Under a sprayer's belt drive a hand or stubble could reach the pulleys from below. A closure is needed, 100 a year. Datum: the rear face and underside of a 40 mm tie between two rails.

- Rails' inner faces 720 mm apart.
- The engine bed's rear flange hangs ahead: inner face 188 mm forward, foot 50 mm up. It sways up to 5 mm.
- Lowest pulley: 51 mm up.
- A harness, 11 mm thick, runs forward along the right rail, its middle 8.5 mm from the rail's face and 20 mm up.
- A 0.4 kg radar hangs below by two M8 bolts, 136 mm apart, 73 mm forward.
- Rain and wash water must drain; openings to ISO 13857.

One folded sheet closes the gap: a floor 198 mm long, welded under the tie and between the rails, and a lip at its front. The lip rises to 58 mm above the tie's underside, so it overlaps the swaying flange by 8 mm in height and stands 8 mm ahead of it. No straight way is left for a hand, and the two do not touch.

DC01, 2 mm thick, folds easily, welds to the frame and carries the light radar on two 9 mm holes.

Five slots near the lip drain the floor. They are 8 mm wide, for which ISO 13857 asks 20 mm to the danger; the nearest pulley is over 50 mm off. A notch at the lip's right end, 16 mm wide, lets the harness through. Run out at the lip's top, it would stay open 16 mm wide above the harness, for which ISO 13857 asks 120 mm, and a pulley turns about 83 mm away. So the notch is closed at the top, 28 mm above the tie's underside. The harness, threaded through by its bare end, then leaves gaps under 8 mm, for which 20 mm is enough. All openings are laser cut in the flat before the single bend.

The part in build123d (millimetres):

```python
"""Belt pan. Keeps hands and stubble from the belts: its lip stands inside the engine bed's rear flange. Its slots drain it, and a notch passes the harness. y = 0 is the tie's rear face, y forward; z = 0 is the floor's underside, 2 below the tie's."""

import math
from build123d import *

BACK_Y = 400
WALL_T = 2
VENT_W = 8
RAIL_X = 385
RAIL_W = 50
RAIL_IN = RAIL_X - RAIL_W / 2
RAIL_START = BACK_Y + WALL_T
RADAR_FEET = ((-68, 0), (68, 0))
REAR_RADAR_Y = 475
PAN_LENGTH = 198
PAN_LIP = 60
EDGE_BREAK, SCREW_HOLE_MOST = 0.3, 14.5  # on both faces of sheet that is too large to tumble; holes to this size lie under a head
CLEAR = {3: 3.4, 4: 4.5, 5: 5.5, 6: 6.6, 8: 9, 10: 11, 12: 13.5, 16: 17.5, 20: 22}
UP = (Align.CENTER, Align.CENTER, Align.MIN)


def sin(degrees):
    return math.sin(math.radians(degrees))


def tan(degrees):
    return math.tan(math.radians(degrees))


def outline(corners):
    """A face through corners (x, y); a third number rounds that corner."""
    points, ends, edges = [Vector(c[0], c[1]) for c in corners], [], []
    for k, (corner, p) in enumerate(zip(corners, points)):
        if len(corner) < 3 or not corner[2]:
            ends.append((p, p))
            continue
        back, on = (points[k - 1] - p).normalized(), (points[(k + 1) % len(points)] - p).normalized()
        half = back.get_angle(on) / 2
        reach = corner[2] / tan(half)
        ends.append((p + back * reach, p + on * reach))
        edges.append(Edge.make_three_point_arc(ends[-1][0], p + (back + on).normalized() * corner[2] * (1 / sin(half) - 1), ends[-1][1]))
    edges += [Edge.make_line(a[1], b[0]) for a, b in zip(ends, ends[1:] + ends[:1]) if (a[1] - b[0]).length > 1e-6]
    face = Face(Wire.combine(edges)[0])
    return face if face.normal_at().Z > 0 else -face


def folded(corners, t):
    """The section of a sheet whose one face runs through corners, with its thickness to the left; a third number is a bend's inner radius."""
    points, near, far = [Vector(c[0], c[1]) for c in corners], [], []
    ways = [(b - a).normalized() for a, b in zip(points, points[1:])]
    for corner, p, a, b in zip(corners, points, ways[:1] + ways, ways + ways[-1:]):
        left = Vector(-a.Y - b.Y, a.X + b.X) * (t / (1 + a.dot(b)))
        radii = (0, 0) if len(corner) < 3 else (corner[2] + t, corner[2]) if a.cross(b).Z > 0 else (corner[2], corner[2] + t)
        near.append((p.X, p.Y, radii[0]))
        far.append((p.X + left.X, p.Y + left.Y, radii[1]))
    return outline(near + far[::-1])


def deburred(sheet, t, edge_break, welded_below=-math.inf):
    """A sheet t thick with its outline and windows broken; with no edge break, it is as the laser leaves it."""
    if not edge_break:
        return sheet
    with BuildPart() as part:
        add(sheet)
        facing = {}
        for face in part.faces():
            for e in face.edges():
                facing.setdefault(e, []).append(face.normal_at(e @ 0.5))
        rims = [e for e, ways in facing.items() if ways[0].dot(ways[-1]) < 0.5 and abs(e.length - t) > 0.1 and (e @ 0.5).Z > welded_below]
        chamfer([e for e in rims if not e.is_closed or 2 * e.radius > SCREW_HOLE_MOST], edge_break)
    return part.part


def around(at, offsets):
    return [(at[0] + x, at[1] + y) for x, y in offsets]


edge_break = EDGE_BREAK

with BuildPart() as part:
    with BuildSketch(Plane.YZ):
        add(folded([(0, 0), (PAN_LENGTH, 0, WALL_T), (PAN_LENGTH, PAN_LIP)], WALL_T))
    extrude(amount=RAIL_IN, both=True)
    with Locations(*around((0, REAR_RADAR_Y - RAIL_START), RADAR_FEET)):
        Hole(CLEAR[8] / 2)
    with BuildSketch():
        with Locations((0, PAN_LENGTH - 40)), GridLocations(130, 0, 5, 1):
            SlotOverall(100, VENT_W)
    extrude(amount=WALL_T, mode=Mode.SUBTRACT)
    with Locations((RAIL_IN, PAN_LENGTH, 14)):
        Box(32, 4 * WALL_T, 16, align=UP, mode=Mode.SUBTRACT)  # closed above the harness, so that no finger reaches a pulley

result = deburred(part.part, WALL_T, edge_break)
```
